Behind a vacuum oven's chamber, a 50 mm deep layer of insulation has to leave a way out for the vacuum pipe. Four equal pieces form that layer, 1,200 a year.

Heights are from the tops of the two rails that the lowest piece stands on; depths are from the chamber's back wall, which reaches 240 °C. The pipe leaves the wall at height 322.5 through an 18 mm collar, turns, and runs sideways at depth 38. Heater leads run sideways too, at height 310.5. Both leave through grommets in the partition, whose lips stand 2 mm proud.

The hood's top is at height 431.8. From the hood's side to the partition it is 479.3 mm. A second 50 mm layer closes the back from depth 50.

Pipe and leads must come out for service without the lower pieces being disturbed.

One large sheet would need a hole for the pipe and could not be fitted once the pipe was connected. Four strips solve that. Three stand on each other up to height 300, and the fourth starts at 331.5, level with the top of the pipe's collar. The 31.5 mm between them is the way out for pipe and leads.

Each strip is 100 mm high, so the stack comes to 4 x 100 + 31.5 = 431.5 mm and just fits under the hood. All four are the same plain rectangle, cut with a band knife from 50 mm ceramic fibre board, which stands the 240 °C wall and keeps its shape on edge. Blanket would sag where the top strip reaches out past the collar with nothing under it.

The length is 476.5 mm. That fills the width but stops 2 mm short of the partition, where the grommets' lips stand out.

At 50 mm thick, the strips enclose the pipe's sideways run. With the second layer, 0.07 x 200 / 0.1 = 140 W/m² passes where both cover the wall.

The model, in build123d:

```python
"""Pipe insulation. The origin is the middle of the face on the chamber's back wall; x runs along the strip, y up and z away from the wall."""

from build123d import *

W = 600
ROOM = 305
WALL = 5
CHANNEL_H = 30
BATT = 50
STRIP_W = 100
WOOL = CHANNEL_H + BATT  # room for insulation between the chamber's side and the partition
HALF = ROOM / 2 + WALL
CX = -57
PARTITION_X = CX + HALF + WOOL
GROMMET_LIP = 2


def bar(length, width, z0, z1, mode=Mode.ADD):
    with Locations((0, 0, (z0 + z1) / 2)):
        Box(length, width, abs(z1 - z0), mode=mode)


length = STRIP_W
width = W / 2 + PARTITION_X - 2 * GROMMET_LIP
thick = BATT

with BuildPart() as p:
    bar(width, length, 0, thick)

result = p.part
```
